- Swings on the steering gear's output shaft and pushes the drag link of a driverless tow tractor.
- Datum: the shaft's vertical axis, at mid-height of its spline.
- The spline is involute, module 2, 16 teeth, 19.5 mm long, under a 42 mm shoulder. The shaft's lower end has an M10 thread for a bought washer, 44 mm across.
- The link's ball centre is 209.5 mm forward and 26.5 mm up. A 6 mm spacer and a ball 21 mm wide stand between it and the arm, on an M16 bolt.
- Swing: 36° one way, 39° the other.
- A wall from 52 to 60 mm forward has an opening 190 mm wide, centred on the shaft, 35 mm down and 30 up.
- Torque: 1,134 Nm, reversing constantly. A computer steers, so free play is not acceptable.
- Spray and stones. 150 a year.

Shaft and ball heights put the arm in one plane, so it can be a flat plate. I take 20 mm S355, laser-cut, which matches the spline's length and puts the ball at its height. All 16 teeth then share 1,134 Nm at about 65 MPa.

The arm tapers from 60 mm at the shaft to 42 at the ball. Just outside the 64 mm hub, 961 Nm on 10,900 mm³ gives 88 MPa. But the link pulls 26.5 mm above the plate's middle, and at the 36° end of the swing it stands 43° off square to the arm. Then 5.1 kN runs along the arm: its 135 Nm on 3,820 mm³ flatwise, and the pull itself, add 40 MPa. The 128 MPa in all is still low enough for constant reversing, as S355 with cut edges bears about 150. At 39° its edge still clears the wall's opening by about 10 mm.

Play is the real problem. The broached spline is close, and a 2 mm slit runs from it through a lug at the back. An M10 bolt, 32 mm behind the axis, closes the hub on the teeth. The washer under the shaft keeps the arm from dropping if that bolt loosens.

The far end is tapped M16 for the ball's bolt. Paint protects the outside.

The part in FreeCAD (millimetres):

```python
"""Drop arm."""

import math
import FreeCAD as App
import Part
from FreeCAD import Vector

X, Y, Z = Vector(1, 0, 0), Vector(0, 1, 0), Vector(0, 0, 1)
WHEELBASE = 1600
FRONT_R = 290
SPLINE_M = 2
KINGPIN_Y = 440
CASTER = 2
ARM_T, BALL_W, BALL_SPACER = 20, 21, 6
DRAG_ARM = (225, 3)
SECTOR = (1165, 100)
PINCH_X, PINCH_HALF, PINCH_SLIT, SECTOR_PLAY = -32, 24, 2, 0.02  # the drop arm's bolt closes its hub on the spline


def block(x0, x1, y0, y1, z0, z1):
    return Part.makeBox(x1 - x0, y1 - y0, z1 - z0, Vector(x0, y0, z0))


def flank(module, teeth, backlash, tip=1.0, root=1.25, steps=4):
    """(radius, angle from the tooth's middle) up one involute flank of 20 degrees, seen along the axis."""
    pitch, alpha = module * teeth / 2, math.radians(20)
    base, involute = pitch * math.cos(alpha), lambda a: math.tan(a) - a
    half = (math.pi * pitch / teeth - backlash) / (2 * pitch) + involute(alpha)
    low, high = max(base, pitch - root * module), pitch + tip * module
    radii = [low + (high - low) * (k / steps) ** 1.5 for k in range(steps + 1)]
    # rounding must not take the ratio past 1 at the base circle
    return [(pitch - root * module, half)] * (base > pitch - root * module) + [(r, half - involute(math.acos(min(1, base / r)))) for r in radii]


def toothed(module, teeth, backlash, tip=1.0, root=1.25, steps=4):
    """The outline of a gear or spline, with a tooth on +x."""
    points = flank(module, teeth, backlash, tip, root, steps)
    tooth = [(r, -a) for r, a in points] + points[::-1]
    return [(r * math.cos(a + 2 * math.pi * k / teeth), r * math.sin(a + 2 * math.pi * k / teeth)) for k in range(teeth) for r, a in tooth]


def spline_bore(teeth, play):
    return toothed(SPLINE_M, teeth, -play, tip=1.2, root=0.75, steps=6)


sin, cos = (lambda a, f=f: f(math.radians(a)) for f in (math.sin, math.cos))
AXLE = App.Placement(Vector(0, 0, 0), App.Rotation(Y, -CASTER), Vector(WHEELBASE, 0, FRONT_R))  # the steering axle's sizes count as if it stood level


def arm_end(s, arm, z):
    return AXLE.multVec(Vector(WHEELBASE - arm[0] * cos(arm[1]), s * (KINGPIN_Y - arm[0] * sin(arm[1])), z))


BALL_OFF = ARM_T / 2 + BALL_SPACER + BALL_W / 2
DRAG_BALLS = [arm_end(-1, DRAG_ARM, FRONT_R + BALL_OFF)]
DRAG_BALLS.append(Vector(DRAG_BALLS[0].x, SECTOR[1], DRAG_BALLS[0].z))
SECTOR_SPLINE = 16


def drop_arm_blank():
    length = DRAG_BALLS[1].x - SECTOR[0]
    z0 = -ARM_T / 2
    hub = Part.makeCylinder(32, ARM_T, Vector(0, 0, z0))
    lug = block(PINCH_X - 14, 0, -PINCH_HALF, PINCH_HALF, z0, ARM_T / 2)
    a, b, c, d = [Vector(x, y, z0) for x, y in [(0, -30), (length, -21), (length, 21), (0, 30)]]
    outline = Part.Wire([
        Part.LineSegment(a, b).toShape(),
        Part.Arc(b, Vector(length + 21, 0, z0), c).toShape(),
        Part.LineSegment(c, d).toShape(),
        Part.LineSegment(d, a).toShape(),
    ])
    arm = Part.Face(outline).extrude(Z * ARM_T)
    blank = hub.multiFuse([lug, arm]).removeSplitter()

    eye = Part.makeCylinder(8, ARM_T, Vector(length, 0, z0))
    points = [Vector(x, y, z0) for x, y in spline_bore(SECTOR_SPLINE, SECTOR_PLAY)]
    bore = Part.Face(Part.makePolygon(points + points[:1])).extrude(Z * ARM_T)
    return blank.cut(eye).cut(bore)


part = drop_arm_blank()
part = part.cut(block(PINCH_X - 14, 0, -PINCH_SLIT / 2, PINCH_SLIT / 2, -ARM_T / 2, ARM_T / 2))
part = part.cut(Part.makeCylinder(10.5 / 2, 2 * PINCH_HALF, Vector(PINCH_X, PINCH_HALF, 0), -Y))

result = part.removeSplitter()
Part.show(result)
```
